Each of a ukulele's four tuners needs a frame on the back of the wooden head that holds a worm shaft in mesh with a wheel on the string post. The datum is the post's axis at the wood's surface. The post, 5.94 mm in diameter, turns in the frame, and the wheel, 10 mm across its teeth, has a hub that starts 1.4 mm up. The shaft runs crosswise, 7.5 mm toward the head's end and 6 mm up. Its journals are 6.94 mm in diameter and start 7 mm either side of the post's line; it goes in endwise. Washers bear on the supports' outer faces, 8.4 mm either side. The string and a spring washer together press one support toward the other with about 50 N. It must come off with a screwdriver; 2.2 mm screws suit the wood. 8,000 a year.

At 8,000 a year a stamping pays for its tool, and one bent sheet holds both bearings in line. I use mild steel DC01, 1.2 mm thick, which passes under the wheel with 0.2 mm to spare, and plate it gold against sweat.

The plate is 11 x 34 mm, with a 2.7 mm screw hole at each end. Two lugs, 11 mm wide, bend up with a 0.8 mm inside radius. Their 7 mm bores are reamed in line after bending, and are large enough for the shaft to slide through. Each bore starts 0.5 mm above the bend and has 2 mm of metal round its top.

The lug bends at its root: 50 x 4.8 / (11 x 1.2² / 6) = 91 MPa, under DC01's lowest yield of about 140 MPa.

The model, in OpenSCAD:

```openscad
// Tuner base.

$fn = 96;

MODULE = 0.5;
TEETH = 18;
WORM_D = 7;
WORM_Z = 6;
BASE_T = 1.2;
BASE_W = 11;
BASE_L = 34;
BASE_R = 5;
BEND_R = 0.8;
LUG_X = 7.2;
LUG_W = 11;
BASE_SCREWS = [-9, 16];
SCREW_HOLE_D = 2.7;
POST_D = 6;
WORM_PITCH_D = WORM_D - 2 * MODULE;
CENTRES = (WORM_PITCH_D + TEETH * MODULE) / 2;

eps = 0.01;

module base() {
    translate([0, (BASE_SCREWS[0] + BASE_SCREWS[1]) / 2, 0])
        linear_extrude(BASE_T)
            offset(r = BASE_R)
                square([BASE_W - 2 * BASE_R, BASE_L - 2 * BASE_R], center = true);
}

// block along y, standing on z = 0, with its two lower edges rounded
module bend_block(width, length, height, r) {
    rotate([90, 0, 0])
        linear_extrude(length, center = true)
            hull() {
                for (side = [-1, 1])
                    translate([side * (width / 2 - r), r])
                        circle(r);
                translate([-width / 2, r])
                    square([width, height - r]);
            }
}

module outline() {
    rotate([90, 0, 90])
        linear_extrude(2 * BASE_W, center = true)
            hull()
                for (z = [-WORM_Z, WORM_Z])
                    translate([0, z])
                        circle(d = LUG_W);
}

// two lugs, bent up
module lugs() {
    translate([0, CENTRES, 0])
        intersection() {
            difference() {
                bend_block(2 * (LUG_X + BASE_T), LUG_W, BASE_T + LUG_W, BEND_R + BASE_T);
                translate([0, 0, BASE_T])
                    bend_block(2 * LUG_X, LUG_W + 2 * eps, LUG_W + eps, BEND_R);
            }
            outline();
        }
}

module worm_hole() {
    translate([0, CENTRES, WORM_Z])
        rotate([0, 90, 0])
            cylinder(d = WORM_D, h = 2 * BASE_W, center = true);
}

module base_hole(y, d) {
    translate([0, y, -eps])
        cylinder(d = d, h = BASE_T + 2 * eps);
}

difference() {
    union() {
        base();
        lugs();
    }
    worm_hole();
    base_hole(0, POST_D);
    for (y = BASE_SCREWS)
        base_hole(y, SCREW_HOLE_D);
}
```
